The wide pull of a vehicle's liftgate handle: fingers draw its lower edge outward and it tugs a latch cable. Datum: handle centre on the show face; x lengthwise, y down, z into the door.

- 5 mm rod along x at y -68, z 12.5.
- Arm slots: x -47.7 to -32.5 and 48.5 to 65, ending at y -8.5. Their floors, z 12 at y -43 to -39, stop it after 35°.
- Grip bay: x -60 to 63, from y -38.5 down.
- Housing ribs behind the plate, from z 4 inward: x -52 to -48 as far as y -18; x -32 to -29 and x 44 to 48 as far as y -31. Beyond that they slope away.
- Rest bumpers: undersides z 21.4 at y -9.7 to z 22.5 at y -2.5.
- Spring hooks: 1.7 mm wire, 32.5 mm from the rod, 54° from y towards z. The right one crosses nearly 19 mm to its arm.
- Cable: 5 mm nipple, 1.5 mm wire, leaving upward at x 58, z 32.5. Draw 11 mm at 100 N.
- 400 N at the lip, on the stops.
- 30 g slams; springs hold 935 N·mm.
- Bright finish; 40,000 yearly.

Slams call for low mass and the 400 N for metal, so this is an A380 die casting, tumbled and chromed. Zinc would weigh about 2.5 times as much. Even so, the paddle is too heavy for springs of 1.7 mm wire: its 0.108 kg, centred 38 mm below the rod, pulls 0.108 × 30 × 9.81 × 38 = 1,210 N·mm when a slam throws it outward, against the 935 that they hold, so it would leave its bumpers at about 23 g. The springs' designer is therefore asked for 1.9 mm wire in both, wound 95° at rest instead of 105°, which holds 935 × (1.9/1.7)⁴ × 95/105 = 1,320 N·mm. The hook holes are sized for that wire. Fingers pay for it with about 8 N more at the lip at full swing.

The arms are goose-necks that climb to z 47.5 and come down behind a 3 mm plate. Their flat undersides meet the slot floors at 35°. They are 11 mm wide and cored from their outer sides, with walls of 2.2 to 3 mm on the left and mostly 3.5 to 4.3 mm on the right, where the cable fork is cast on.

The fork holds the nipple 22.5 mm from the rod and turns from 88° to 53°, moving it 22.5 × (cos 53° - cos 88°) = 12.8 mm. A slit in one cheek lets the wire in.

A low web stiffens the plate against the fork's twist, and the lip rises towards that arm. The cross holes are drilled: 5.3 mm for the rod, 2.9 mm for the left hook, and only 2.2 mm for the right one, so that its long reach can hardly cock it.

The part in CadQuery (millimetres):

```python
"""Gate paddle."""

import cadquery as cq
from math import asin, atan2, cos, degrees, hypot, radians, sin, sqrt, tan

WALL = 2.5
DRAFT = 1
CORNER = 1
ROOT_R = 0.5
PLAY = 0.15
SHELL = 3  # wall of the bowl, the housing's hollow behind the plate
TALL = 50  # higher than any piece
SLOPE = tan(radians(DRAFT))
PIVOT_Y, PIVOT_Z = PIVOT = -68, 12.5
BORE, HUB_R = 5.3, 5.5
SWING = 35
SILL_Z = 12  # the sill is the floor of the slots, on which the arms stop
LENGTH = 300
FRONT = -54.5
BACK = 56.5
EDGE_R = 1.2
RIM_INSET = 10.2
RIM_Y = FRONT + RIM_INSET
CREST_Y = 28
CREST_Z = 30
ROOF_R = 240
DIMPLE_DEPTH = 0.8
BLOCK_FRONT = -87
BLOCK_WALL_Y = -78.5
PADDLE_ARMS = (-41, 55)
PADDLE_SPAN = (-58.5, 62)
PLATE_FRONT, PLATE_LIP, PLATE_T, PLATE_R, LIP_Z = -37.6, -1, 3, 1.4, 7.5
ARM_W, ARM_Z, ARM_R, KNEE_Y, ARM_BACK = 11, 47.5, 2.3, -45.5, -29.5
INSTEP_Y, HEEL_Y, TOE, NECK_R = -18.5, -2.8, 1, 3.3
ARM_WALLS = dict(zip(PADDLE_ARMS, (2.2, 3.5)))  # thickest in the arm that pulls the gate's cable
POCKET_R, CORE_REACH = 1.3, 26
ARM_DIMPLE, ARM_DIMPLE_R = (51.5, 58.5, -43.5, -35.5), 2.5
PADDLE_WEB, PADDLE_WEB_Z = (*PADDLE_ARMS, -29.5, -6), 4.5  # broad and low, against the twist that a stiff latch puts in the plate
LIP_RAMP, LIP_RAMP_Z = (22, 51), (4.5, 12)  # the lip rises to the arm that pulls the cable; from and to in x and z
FORK_OFFSET, FORK_W, FORK_R, FORK_REACH, FORK_ANGLE, STEM_X, CHEEK_DROP = 3, 12.2, 5.5, 22.5, 88, 1.5, 6
NIPPLE_BORE, CABLE_SLOT = 5.3, 2.4  # for a 5 mm barrel nipple on a 1.5 mm cable
SPRING_WIRE = 1.9  # springs of 1.7 would let a 30 g slam lift the paddle off its bumpers
HOOK_REACH, HOOK_ANGLE, HOOK_BOSS_R = 32.5, 54, 4.2  # each hook sits in a plain hole of its arm
HOOK_PLAYS = dict(zip(PADDLE_ARMS, (1, 0.3)))  # close round the long hook, so that it can hardly cock
CUSHION_T = 2.5


def polar(reach, angle, start=(0, 0)):
    return start[0] + reach * cos(radians(angle)), start[1] + reach * sin(radians(angle))


def tangent(point, above):
    """The direction, in y and z, of the line through point that passes so far above the rod's axis."""
    dy, dz = point[0] - PIVOT_Y, point[1] - PIVOT_Z
    return degrees(atan2(dz, dy) - asin(above / hypot(dy, dz)))


def roof(y, under=0):
    """A point on the bowl's back, or so far under it."""
    return y, CREST_Z - ROOF_R + sqrt((ROOF_R - under) ** 2 - (y - CREST_Y) ** 2)


def nearest(wire, *points):
    return [min(wire.Vertices(), key=lambda v: hypot(v.X - p[0], v.Y - p[1])) for p in points]


def rect(x0, x1, y0, y1, r=CORNER):
    centre = ((x0 + x1) / 2, (y0 + y1) / 2)
    return cq.Sketch().push([centre]).rect(x1 - x0, y1 - y0).reset().vertices().fillet(r).reset()


def line(start, end):
    return cq.Edge.makeLine(cq.Vector(*start), cq.Vector(*end))


def hub_arc(start, end):
    """The hub's outline between two angles."""
    return cq.Edge.makeCircle(HUB_R, cq.Vector(*PIVOT), cq.Vector(0, 0, 1), start, end)


def shaped(plan, side):
    """A drafted body with this plan and this side view."""
    body = cq.Workplane("XY").placeSketch(plan).extrude(TALL, taper=DRAFT)
    return body.intersect(cq.Workplane("YZ", origin=(-LENGTH, 0, 0)).placeSketch(side).extrude(2 * LENGTH))


def sunk(sketch, plane, depth, floor_r=0):
    """A drafted body that narrows as it goes down from plane."""
    body = cq.Workplane("XY").placeSketch(sketch).extrude(depth, taper=DRAFT)
    if floor_r:
        body = body.faces(">Z").edges().fillet(floor_r)
    return cq.Workplane(obj=body.val().mirror("XY").moved(cq.Location(plane)))


def level(z):
    return cq.Plane.named("XY", (0, 0, z))


HOOK, FORK, CHIN = polar(HOOK_REACH, HOOK_ANGLE, PIVOT), polar(FORK_REACH, FORK_ANGLE, PIVOT), polar(HUB_R, SWING - 90, PIVOT)
HOOK_EYES = {x: polar(play / 2, HOOK_ANGLE - 90, HOOK) for x, play in HOOK_PLAYS.items()}  # the wire bears on the side that it lifts
LANDING = polar(RIM_Y - CORNER - PIVOT_Y, SWING, polar(PIVOT_Z - SILL_Z, SWING - 90, PIVOT))
# where the sill's line meets the drafted front of the plate
NECK = polar(
    (PLATE_FRONT - LANDING[0] - (LANDING[1] - PLATE_T) * SLOPE) / (cos(radians(SWING)) + sin(radians(SWING)) * SLOPE),
    SWING,
    LANDING,
)


def arm_side(sole=PLATE_T):
    """A goose-neck from hub to plate. Its underside lands flat on the sill at full swing; at rest its heel lies on the bumper."""
    knee, nape = (KNEE_Y, ARM_Z), (ARM_BACK, ARM_Z)
    brow_angle = tangent(knee, HUB_R) + 90
    brow = polar(HUB_R, brow_angle, PIVOT)
    back = [roof(y, SHELL + CUSHION_T) for y in (HEEL_Y, INSTEP_Y)]
    points = [CHIN, LANDING, NECK, (PLATE_FRONT, sole), (HEEL_Y + TOE, sole), *back, nape, knee, brow]
    edges = [line(a, b) for a, b in zip(points, points[1:])]
    wire = cq.Wire.assembleEdges([*edges, hub_arc(brow_angle, SWING + 270)])
    wire = wire.fillet2D(ARM_R, nearest(wire, *back))
    return wire.fillet2D(NECK_R, nearest(wire, NECK, nape, knee))


def strip(x, width):
    return rect(x - width / 2, x + width / 2, BLOCK_FRONT, BACK)


def arm_bores(x):
    """Centre and diameter of what is drilled through the arm at x: for the spring's hook, the rod and the cable's nipple."""
    return [(HOOK_EYES[x], SPRING_WIRE + HOOK_PLAYS[x]), (PIVOT, BORE)] + ([(FORK, NIPPLE_BORE)] if x > 0 else [])


def circles(bores):
    s = cq.Sketch()
    for centre, d in bores:
        s = s.push([centre]).circle(d / 2).reset()
    return s


def arm_cores(x):
    """The pockets of the arm at x, all from its outer side"""
    wall, eye = ARM_WALLS[x], HOOK_EYES[x]
    dy, dz = eye[0] - LANDING[0], eye[1] - LANDING[1]
    hollow = cq.Sketch().face(arm_side(PLATE_T - wall).offset2D(-wall)[0])
    hollow = hollow.push([LANDING]).slot(2 * hypot(dy, dz), wall, degrees(atan2(dz, dy)), mode="s").reset()
    for centre, d in arm_bores(x):
        hollow = hollow.push([centre]).circle(d / 2 + wall, mode="s").reset()
    pockets = cq.Sketch()
    for pocket in hollow.clean():
        for core in pocket.outerWire().offset2D(-POCKET_R):
            pockets = pockets.face(core.offset2D(POCKET_R)[0])
    mouth, floor = cq.Plane.named("YZ", (abs(x) + CORE_REACH, 0, 0)), wall + ARM_Z * SLOPE
    cores = sunk(pockets, mouth, CORE_REACH + ARM_W / 2 - floor, ROOT_R)
    return cores.mirror("YZ") if x < 0 else cores


def fork_relief(x):
    """The room under the inner cheek of the fork at x."""
    mouth = rect(x - FORK_W, x + STEM_X, PIVOT_Z + WALL, FORK[1] - CHEEK_DROP, r=ROOT_R)
    return sunk(mouth, cq.Plane.named("XZ", (0, BLOCK_WALL_Y, 0)), FRONT - BLOCK_WALL_Y)


def fork(x):
    """Two cheeks for the cable's nipple. The wire is laid in through a slit in the outer cheek."""
    foot, top = tuple((a + b) / 2 for a, b in zip(CHIN, LANDING)), level(FORK[1] + FORK_R + CORNER)
    stem = [CHIN, foot, (foot[0] - ROOT_R, FORK[1] + ROOT_R), polar(FORK_R / 2, FORK_ANGLE, FORK), PIVOT]
    right, crown, left = (polar(FORK_R, FORK_ANGLE + turn, FORK) for turn in (-90, 0, 90))
    cheek = cq.Wire.assembleEdges(
        [
            hub_arc(FORK_ANGLE + 90, FORK_ANGLE + 270),
            line(polar(HUB_R, FORK_ANGLE - 90, PIVOT), right),
            cq.Edge.makeThreePointArc(cq.Vector(*right), cq.Vector(*crown), cq.Vector(*left)),
            line(left, polar(HUB_R, FORK_ANGLE + 90, PIVOT)),
        ]
    )
    side = (
        cq.Sketch()
        .face(cheek)
        .face(cq.Wire.makePolygon([cq.Vector(*p) for p in stem], close=True))
        .clean()
    )
    slot = rect(x - CABLE_SLOT / 2, x + CABLE_SLOT / 2, BLOCK_FRONT, FORK[0] + CABLE_SLOT - ROOT_R, r=ROOT_R)
    slit = rect(x, x + FORK_W, FORK[0] - CABLE_SLOT / 2, FORK[0] + CABLE_SLOT / 2, r=ROOT_R)
    return (
        shaped(strip(x, FORK_W), side)
        .cut(fork_relief(x))
        .cut(sunk(slot, top, FORK_R + CHEEK_DROP + 2 * CORNER))
        .cut(sunk(slit, top, FORK_R))
    )


def paddle():
    """A plate with two arms, a web between them, a finger lip and a cable fork, before it is cored."""
    plate = sunk(rect(*PADDLE_SPAN, PLATE_FRONT, PLATE_LIP, r=PLATE_R), level(PLATE_T), PLATE_T, EDGE_R)

    x0, x1, y0, y1 = PADDLE_WEB
    web = cq.Workplane(level(PLATE_T)).placeSketch(rect(*PADDLE_WEB)).extrude(PADDLE_WEB_Z - PLATE_T, taper=DRAFT)
    web_roots = cq.selectors.BoxSelector(
        (x0 - PLAY, y0 - PLAY, PLATE_T - PLAY),
        (x1 + PLAY, y1 + PLAY, PLATE_T + PLAY),
    )
    lip = (
        cq.Workplane(level(PLATE_T))
        .placeSketch(rect(*PADDLE_SPAN, PLATE_LIP - PLATE_T, PLATE_LIP, r=PLATE_R))
        .extrude(LIP_Z - PLATE_T, taper=DRAFT)
        .faces(">Z")
        .edges()
        .fillet(EDGE_R)
    )
    grip = plate.union(web).edges(web_roots).fillet(ROOT_R).union(lip)

    body = plate
    for x in PADDLE_ARMS:
        body = body.union(shaped(strip(x, ARM_W), cq.Sketch().face(arm_side())))
    arm_roots = cq.selectors.BoxSelector(
        (PADDLE_SPAN[0] + WALL, PLATE_FRONT + PLAY, PLATE_T - PLAY),
        (PADDLE_SPAN[1] - WALL, PLATE_LIP - PLAY, PLATE_T + PLAY),
    )
    body = body.edges(arm_roots).fillet(ROOT_R)
    return body.union(grip).union(fork(PADDLE_ARMS[1] + FORK_OFFSET))


def gate_casting():
    ramp_side = [*zip(LIP_RAMP, LIP_RAMP_Z), *((x, WALL) for x in LIP_RAMP[::-1])]
    ramp = (
        cq.Workplane("XY")
        .placeSketch(rect(*PADDLE_SPAN, PLATE_LIP - PLATE_T, PLATE_LIP))
        .extrude(TALL, taper=DRAFT)
        .intersect(cq.Workplane("XZ").polyline(ramp_side).close().extrude(TALL))
        .faces(">Z")
        .edges("not |Y")
        .fillet(CORNER)
    )
    body = paddle().union(ramp)
    body = body.union(shaped(strip(PADDLE_ARMS[1], ARM_W), circles([(HOOK, 2 * HOOK_BOSS_R)])))
    for x in PADDLE_ARMS:
        body = body.cut(arm_cores(x))
    return body.cut(sunk(rect(*ARM_DIMPLE, r=ARM_DIMPLE_R), level(ARM_Z), DIMPLE_DEPTH, ROOT_R))


result = gate_casting()
for x in PADDLE_ARMS:
    drills = cq.Workplane("YZ", origin=(x - ARM_W, 0, 0)).placeSketch(circles(arm_bores(x))).extrude(2 * ARM_W)
    result = result.cut(drills)
```
